Inside a lifting column, a moving tube has to operate two small limit switches as it passes them, one near each end of its travel.

All distances are from the tube's flat inner wall:
- Switch buttons at rest: 5.0 mm. Tip radius 1.2 mm. They switch after 1.2 mm and bottom out at 3.7 mm.
- Switch bodies: 8.9 mm.
- The tube's wall has two countersunk M3 holes, 20 mm apart across the direction of travel. Both buttons pass midway between them.

The tube moves at 5 mm/s both ways and may run 3 mm past the switching point, during which the switch must stay pressed. The buttons are plastic, push back with 1.5 N and must not be caught by an edge. There is grease about. 24 a year.

Height comes first. At 7.5 mm from the wall, the top presses a button 2.5 mm in: 1.3 mm beyond switching and 1.2 mm short of its end. Tolerances can go either way, and the switch body stays 1.4 mm clear.

Each end has a ramp that rises 4 mm over 8 mm. It starts 3.5 mm from the wall, below the resting button, so the tip always meets the slope and never the end face. The two ramps are alike because the switches are approached from opposite sides. A 10 mm flat between them keeps a button down well past the 3 mm overrun.

Acetal slides gently on plastic buttons. With one constant section, the cam is a 32 mm length sawn from bevelled strip, with two M3 threads tapped through it in a jig.

The part in OpenSCAD (millimetres):

```openscad
// Switch cam.

$fn = 96;
eps = 0.01;

CAM_W = 32;
CAM_L = 26;
CAM_T = 7.5;
CAM_FLAT = 10;
CAM_RAMP = 4;
CAM_SCREWS = 20;
SCREW_D = 3;

side = [[CAM_L / 2, 0], [CAM_L / 2, CAM_T - CAM_RAMP], [CAM_FLAT / 2, CAM_T]];

module cam() {
    difference() {
        linear_extrude(height = CAM_W, center = true)
            polygon(concat(side, [for (i = [2 : -1 : 0]) [-side[i][0], side[i][1]]]));

        for (z = [-1, 1])
            translate([0, -eps, z * CAM_SCREWS / 2])
                rotate([-90, 0, 0])
                    cylinder(d = SCREW_D, h = CAM_T + 2 * eps);
    }
}

cam();
```
